This is the visible upper shell of a spider-like toy car. It also keeps the four swinging wheel arms in the body. Datum: the car's middle at axle height; the seam with the lower shell is at z 0.

- Fits over a body 52.8 mm wide with its top at z 18.5; screws into it at (±13, 0) with 2.6 mm screws. Their heads are 4.9 mm across and 2.2 mm high, like those of four more screws that stand on the body's top at (±18.5, ±22.6).
- Each side has two journals, 7.4 mm across, at x ±9.5, z 10, swinging under 3 degrees. Each has a 10 mm collar from y 26.6 to 30.8, which must not leave at an outward pull of 67 N.
- The lower shell closes the sides under the journals with a tab 26.4 mm wide and 5.8 mm high.
- Lamp lenses fill the corners up to z 7.9, from x ±18.6 outward.
- Four legs, 13.8 mm wide, rise from (39, 18, z 19) to (48, 20, z 31); their roots should look gripped by the body.
- A badge with four 2.59 mm pegs at (±18, ±11) hides the screws.
- 100,000 a year.

The shell has two jobs, looks and holding the collars, and one ABS moulding with 1.6 mm walls does both.

Its sides are notched from below, so it drops over the journals after the arms are in place. The notch has a radius of 3.9 mm, wide enough for the 7.4 mm journal and too narrow for the 10 mm collar. The wall stands just outside the collar and takes the outward pull.

Four claws run out from the corners over the leg roots and follow their slope 0.2 mm higher, which leaves 0.12 mm of air square to it, so the cover rests on the body and not on the legs. Twin fins and a cross bar give the claws their gripping look. The groove between the fins goes down to the claw, 1.2 mm wide at its floor and with sides at 1.5 degrees, which leaves two fins 1.3 to 1.8 mm thick; any sink at their roots falls on the claw's hidden underside. A groove only 1.4 mm deep would leave one solid ridge below it, 4.3 to 4.8 mm thick and up to 8.2 mm high, which would show sink marks and take about eight times as long to cool as the 1.6 mm walls.

Ribs 0.5 mm high at 1.8 mm pitch run up the flanks and across the top. They stop round the badge's seat, where the two screw heads lie sunk and four 2.5 mm holes take its pegs with a press. Sides and ends lean by 1.5 and 4 degrees for release.

The model, in CadQuery:

```python
"""Top cover."""

from math import cos, hypot, radians, tan
import cadquery as cq

PIVOT_X, PIVOT_Z = 9.5, 10  # the swing arm's journal
WALL = 1.6
DRAFT = 1
PLAY = 0.15  # a side, between mouldings
CLEAR_D = 2.9
HEAD_D = 5.4
TUB_Y = 26.4
TUB_Z = 18.5
COVER_X, COVER_Y, COVER_Z = 28, 33.1, 22.5  # half sizes under the ribs
COVER_END_DRAFT, COVER_SIDE_DRAFT, COVER_EDGE, COVER_CORNER = 4, 1.5, 1.4, 3.4
COVER_SCREW_X = 13
RIB_COUNT, RIB_PITCH, RIB_H = 26, 1.8, 0.5
TAB_X, TAB_Z = 13.2, 5.8  # the bottom cover's tab under the journals
BADGE = [(23, 16.5), (17.5, 16.5), (13, 21.5)]  # a quarter of its outline
BADGE_PEG_AT = (18, 11)
BADGE_PEG_D = 2.5
LENS = [(18.6, 3.9), (21.1, 7.9), (39, 7.9), (43, 3.5)]  # upper half of its outline, x and z
ARM_PLAN = [(25, 14), (52.5, 21), (70.4, 35), (98.5, 56.5), (137, 63.6)]  # centre line, x and y
ARM_W = 13.8
UPPER_ARM = [(39.2, 18.5, 19.3), (43.3, 18.5, 24.9), (52.5, 31, 37.6), (55, 33.5, 37.5), (70.4, 33.6, 37), (93.5, 45.8, 49.8), (96.5, 47.1, 51.2), (98.5, 47.2, 51.4), (100.3, 46, 50.6), (102.5, 43.7, 48.7), (132, 13.4, 18.8), (132.5, 0, 18.3), (135.7, 0, 15), (136.2, 0, 1.2)]
CLAW_GAP, UPPER_CLAW_X, FIN_W = 0.2, 47.8, 4.8
FIN_GROOVE, CLAW_BAR_X = 1.2, 34.6
JOURNAL_D = 7.4


def lean(height, draft=DRAFT):
    return abs(height) * tan(radians(draft))


def four(x, y):
    return [(x, y), (-x, y), (-x, -y), (x, -y)]


def mirrored(half):
    """A closed outline from its half on one side of the first axis."""
    return [*half, *((u, -v) for u, v in reversed(half))]


def along(rows, x, column=1):
    """The value of a column of rows at x, between the two nearest rows."""
    a, b = next(((a, b) for a, b in zip(rows, rows[1:]) if x <= b[0]), rows[-2:])
    return a[column] + (b[column] - a[column]) * (x - a[0]) / (b[0] - a[0])


def inset(points, by):
    """A polygon with every side moved inward."""
    turn = 1 if sum(a[0] * b[1] - a[1] * b[0] for a, b in zip(points, [*points[1:], points[0]])) > 0 else -1
    moved = []
    for a, b, c in zip([points[-1], *points], points, [*points[1:], points[0]]):
        m, n = (cq.Vector(p[1] - q[1], q[0] - p[0], 0).normalized() * turn for p, q in ((a, b), (b, c)))
        corner = cq.Vector(b[0], b[1], 0) + (m + n) * (by / (1 + m.dot(n)))
        moved.append((corner.x, corner.y))
    return moved


def faceted(sections):
    """A loft with flat faces through polygons of as many corners."""
    sides = [(a[k - 1], a[k], b[k], b[k - 1]) for a, b in zip(sections, sections[1:]) for k in range(len(a))]
    faces = [
        cq.Face.makeFromWires(cq.Wire.makePolygon([cq.Vector(*p) for p in f], close=True))
        for f in (sections[0], *sides, sections[-1])
    ]
    return cq.Workplane(obj=cq.Solid.makeSolid(cq.Shell.makeShell(faces)))


def Boss(places, d, z0, z1):
    """Round bosses or holes, d across at z0, that narrow toward z1 by their draft."""
    height = abs(z1 - z0)
    cone = cq.Solid.makeCone(d / 2, d / 2 - lean(height), height, cq.Vector(0, 0, z0), cq.Vector(0, 0, z1 - z0))
    return cq.Workplane().pushPoints(places).eachpoint(lambda place: cone.moved(place))


def Prism(points, z0, z1, draft=DRAFT):
    """A polygon at z0 that narrows toward z1 by its draft."""
    return faceted([[(x, y, z0) for x, y in points], [(x, y, z1) for x, y in inset(points, lean(z1 - z0, draft))]])


def Bar(rows, width, edge=0.0, draft=1.5):
    """A drafted bar through rows of x, bottom and top, whose middle follows the arm's plan. Its top edges are chamfered."""
    sections = []
    for x, z0, z1 in rows:
        y = along(ARM_PLAN, x)
        half = width / 2 - lean(z1 - edge - z0, draft)
        side = [(z0, width / 2), (z1 - edge, half), *([(z1, half - edge)] if edge else [])]
        sections.append([(x, y + v, z) for z, v in mirrored(side)])
    return faceted(sections)


def tray(half_x, half_y, z0, z1, end_draft, corner):
    """A block with round corners and a bevelled top edge."""
    return (
        faceted([[(x, y, z) for x, y in four(half_x - lean(z - z0, end_draft), half_y - lean(z - z0, COVER_SIDE_DRAFT))] for z in (z0, z1)])
        .edges()
        .filter(lambda e: abs(e.tangentAt(0.5).z) > 0.5)
        .fillet(corner)
        .faces(">Z")
        .edges()
        .chamfer(COVER_EDGE)
    )


def cover_skin(wall=0.0):
    """The ribbed band's plain shape, from its seam up; with wall, the room inside."""
    return tray(COVER_X - wall, COVER_Y - wall, 0, COVER_Z - wall, COVER_END_DRAFT, COVER_CORNER - wall)


def ribs(half_y, z0, z1):
    """Ribs that run up both flanks and over the top."""
    y = half_y - lean(z1 - z0 - COVER_EDGE, COVER_SIDE_DRAFT)
    band = mirrored([(z0, half_y), (z1 - COVER_EDGE, y), (z1, y - COVER_EDGE)])

    def foot(x, out, side):
        return (x, side * (half_y + out / cos(radians(COVER_SIDE_DRAFT))), z0)

    def path(x, out):
        return [foot(x, out, 1), *((x, v, z) for z, v in inset(band, -out)[1:-1]), foot(x, out, -1)]

    corners = zip(*(path(x, out) for x, out in ((-0.8, -0.1), (-0.2, RIB_H), (0.2, RIB_H), (0.8, -0.1))))
    rib = faceted(list(corners)).val()
    places = [(k - (RIB_COUNT - 1) / 2) * RIB_PITCH for k in range(RIB_COUNT)]
    return cq.Workplane(obj=cq.Compound.makeCompound([rib.translate(cq.Vector(x, 0, 0)) for x in places]))


def claw_rows():
    """The claw runs 0.1 mm over the body's top, then 0.2 mm over the root of its leg, both measured upright."""
    arm, end = UPPER_ARM, UPPER_CLAW_X
    sole, tip = TUB_Z + 0.1, along(arm, end, 2) + CLAW_GAP
    slope = (tip - CLAW_GAP - arm[1][2]) / (end - arm[1][0])
    heel, thick = end - (tip - sole) / slope, WALL * hypot(1, slope)
    neck = sole + slope * (end - 1.2 - heel)
    return [(COVER_X - 2.5, sole, sole + WALL), (heel - 0.8, sole, sole + WALL), (heel, sole, sole + thick), (end - 1.2, neck, neck + thick), (end, tip, tip + 1)]


def cover_notches():
    """Where the tub and the lenses pass through either cover."""
    notches = Prism(four(COVER_X + 3, TUB_Y + 0.5), -1, TUB_Z + 0.1)
    (x0, z0), (x1, z1) = inset(mirrored(LENS), -PLAY)[:2]
    for way in (1, -1):
        outline = [(way * x, z) for x, z in ((x0 - 0.1, -1), (x0, z0), (x1, z1), (COVER_X + 3, z1), (COVER_X + 3, -1))]
        notches = notches.union(cq.Workplane("XZ").polyline(outline).close().extrude(COVER_Y + 2, both=True))
    return notches


def journal_notch():
    reach = COVER_Y + 2
    notch = (
        cq.Workplane("XZ")
        .polyline([(-TAB_X - 0.3, -1), (TAB_X + 0.3, -1), (TAB_X + 0.1, TAB_Z + PLAY), (-TAB_X - 0.1, TAB_Z + PLAY)])
        .close()
        .extrude(reach, both=True)
    )
    foot = JOURNAL_D / 2 + 0.3
    top = foot - lean(PIVOT_Z - 1, 0.6)
    for x in (PIVOT_X, -PIVOT_X):
        slot = [(x - foot, 1), (x + foot, 1), (x + top, PIVOT_Z), (x - top, PIVOT_Z)]
        notch = notch.union(cq.Workplane("XZ").center(x, PIVOT_Z).circle(JOURNAL_D / 2 + 0.2).extrude(reach, both=True))
        notch = notch.union(cq.Workplane("XZ").polyline(slot).close().extrude(reach, both=True))
    return notch


def clawed_cover():
    """The band, its end rails and the four claws with their twin fins and cross bars."""
    rows = claw_rows()
    sole, crest, toe = rows[0][1], rows[-1][1] - 1, rows[-1][0] - 2.8
    ridge = [(29.8, sole + 0.6, sole + WALL + 0.3), (38.2, sole + 1.4, crest), (toe, along(rows, toe) + 0.6, crest + 0.2)]
    # The groove goes down to the claw's top and parts the ridge into two fins
    groove = Bar([(x, top - 0.1, crest + 3) for x, _, top in rows[:-1]], FIN_GROOVE, draft=-1.5)
    fin = Bar(ridge, FIN_W, 0.4).cut(groove)
    cross_bar = Bar([(CLAW_BAR_X + x, sole + 0.6, sole + WALL + h) for x, h in ((-1.4, 0.1), (-0.7, 1.3), (0.7, 1.3), (1.4, 0.1))], ARM_W - 1.6, 0.4)
    claw = Bar(rows, ARM_W - 0.4, 0.5).union(cross_bar).union(fin)
    claws = claw.mirror("XZ", union=True).mirror("YZ", union=True)
    rail = Prism(four(2.2, TUB_Y - 3.5), TUB_Z + 0.1, COVER_Z - 0.9, draft=12)
    return (
        cover_skin()
        .union(rail.translate((COVER_X - 0.6, 0, 0)))
        .union(rail.translate((0.6 - COVER_X, 0, 0)))
        .union(claws)
        .cut(cover_skin(WALL))
        .cut(cover_notches())
    )


def badge_outline():
    quarter = [*BADGE, *((-x, y) for x, y in reversed(BADGE))]
    return mirrored(quarter)


COVER_SCREW_SEAT = TUB_Z + 1.5

cover = clawed_cover().cut(journal_notch())

# screws under the badge
screws = [(COVER_SCREW_X, 0), (-COVER_SCREW_X, 0)]
cover = (
    cover.union(Boss(screws, HEAD_D + 2.8, COVER_Z - 1, TUB_Z))
    .cut(Boss(screws, HEAD_D, COVER_Z, COVER_SCREW_SEAT))
    .cut(cq.Workplane(origin=(0, 0, TUB_Z)).pushPoints(screws).circle(CLEAR_D / 2).extrude(COVER_Z - TUB_Z))
)

pegs = four(*BADGE_PEG_AT)
cover = (
    cover.union(Boss(pegs, BADGE_PEG_D + 2.4, COVER_Z - 1, TUB_Z + 0.4))
    .cut(cq.Workplane(origin=(0, 0, TUB_Z)).pushPoints(pegs).circle(BADGE_PEG_D / 2).extrude(COVER_Z - TUB_Z))
)

badge_seat = Prism(inset(badge_outline(), -0.2), COVER_Z + 1, COVER_Z - 1)
cover = cover.union(ribs(COVER_Y, 0, COVER_Z).cut(badge_seat).cut(cover_notches()).cut(journal_notch()))

result = cover
```
